- Covers a pressure relief opening in the rear wall of a 12 kV switchgear panel. If an arc burns inside, the cover must open by itself and send the gas upward, away from the operator in front.
- 3,600 a year.
- Datum: the middle of the opening, on the wall's outer face.
- The opening is 180 mm wide and 260 mm high. The wall has four 4.9 mm holes round it, at x = ±70, z = ±143.
- Other fasteners on the wall leave ±160 mm in width and ±180 mm in height.
- Load: the gas pressure on the opening, 47 N for each kPa. The cover must stay attached when it has opened.
- In normal service: dusty, unheated room, IP3X (no gap that admits a 2.5 mm wire).

This cover has to stay shut in service and then give way once, so it is a plain sheet that folds. Galvanised steel, 1 mm thick, is cut by laser and needs no bend or paint.

Steel rivets in the lower holes keep it on the wall. Nylon ones in the upper holes are meant to break first, so the top swings out and the gas goes up. Their breaking pressure must be tested.

After that the sheet folds near the lower rivets. At 300 MPa yield this takes 210 x 1² / 4 x 300 = 16 N m. Each kPa gives 47 N x 0.143 m = 6.7 N m, so about 2.4 kPa is enough. A 2 mm sheet would need four times as much.

At 210 x 310 mm it laps the opening by 15 mm at the sides and 25 mm above and below. The four 4.9 mm holes are symmetrical, so it fits either way up.

CAD program (build123d, mm):

```python
"""Relief flap. Steel rivets hold its lower edge and nylon ones its upper: an arc's gas breaks these, bends it open and goes upward.
Drawn lying flat: its y is the wall's z."""

from build123d import *

RIVET_HOLE = 4.9
RELIEF_FLAP_W, RELIEF_FLAP_H, RELIEF_FLAP_T = 210, 310, 1
RELIEF_RIVET_X, RELIEF_RIVET_DROP = (-70, 70), 143
CUT = Mode.SUBTRACT


def circles(points, d, mode=CUT):
    with Locations(*points):
        Circle(d / 2, mode=mode)


with BuildPart() as flap:
    with BuildSketch():
        RectangleRounded(RELIEF_FLAP_W, RELIEF_FLAP_H, 5)
        circles([(x, v * RELIEF_RIVET_DROP) for x in RELIEF_RIVET_X for v in (-1, 1)], RIVET_HOLE)
    extrude(amount=RELIEF_FLAP_T)

result = flap.part
```
